A disc brake's caliper floats on two guide pins and, when open, sinks until the pins' heads rest on their mount. This part lies between each pin's hexagon head, 24 mm across flats, and the ear of the caliper above it; an M10 screw passes through and clamps all three. It sets the caliper's height, so that both open pads clear the disc by 0.5 mm, and must make up for build errors of about 1 mm either way. The caliper's body begins 18 mm from the screw's axis. Braking pulls each pin sideways with about 800 N. With four in a machine, 100 are fitted each year.

Height is the only thing this part controls, so it is a flat washer cut from sheet. The nominal thickness is 1.5 mm; the fitter picks from 0.5 to 2.5 mm, which covers the error in both directions without machining at assembly.

Stainless 304 needs no paint or plating, so the sheet's own thickness is the thickness in the joint, and it doesn't rust in service.

The shim is 24 mm square, as wide as the pin's head across its flats, and stays 6 mm clear of the caliper's body. An 11 mm hole passes the M10 screw, and the corners are rounded to 2 mm. The sideways pull is carried by friction in the clamped joint, so the hole needs no close fit. Laser cutting suits a handful of each thickness.

The part in build123d (millimetres):

```python
"""Brake shim."""

from build123d import *

CLEAR = {5: 5.5, 6: 6.6, 8: 9, 10: 11, 12: 13.5, 16: 17.5, 20: 22}
SHIM = (24, 24, 1.5)  # picked from 0.5 to 2.5 thick, so that the open pads clear the disc by 0.5 each
MIDDLE = [(0, 0)]


def rounded(length, width, r, at=(0, 0), plane=Plane.XY):
    with BuildSketch(plane) as sketch:
        with Locations(at):
            RectangleRounded(length, width, r)
    return sketch.sketch


def holes(d, points=MIDDLE, plane=Plane.XY, depth=None):
    with Locations(plane), Locations(*points):
        Hole(d / 2, depth)


with BuildPart() as p:
    extrude(rounded(*SHIM[:2], 2), SHIM[2])
    holes(CLEAR[10])

result = p.part
```
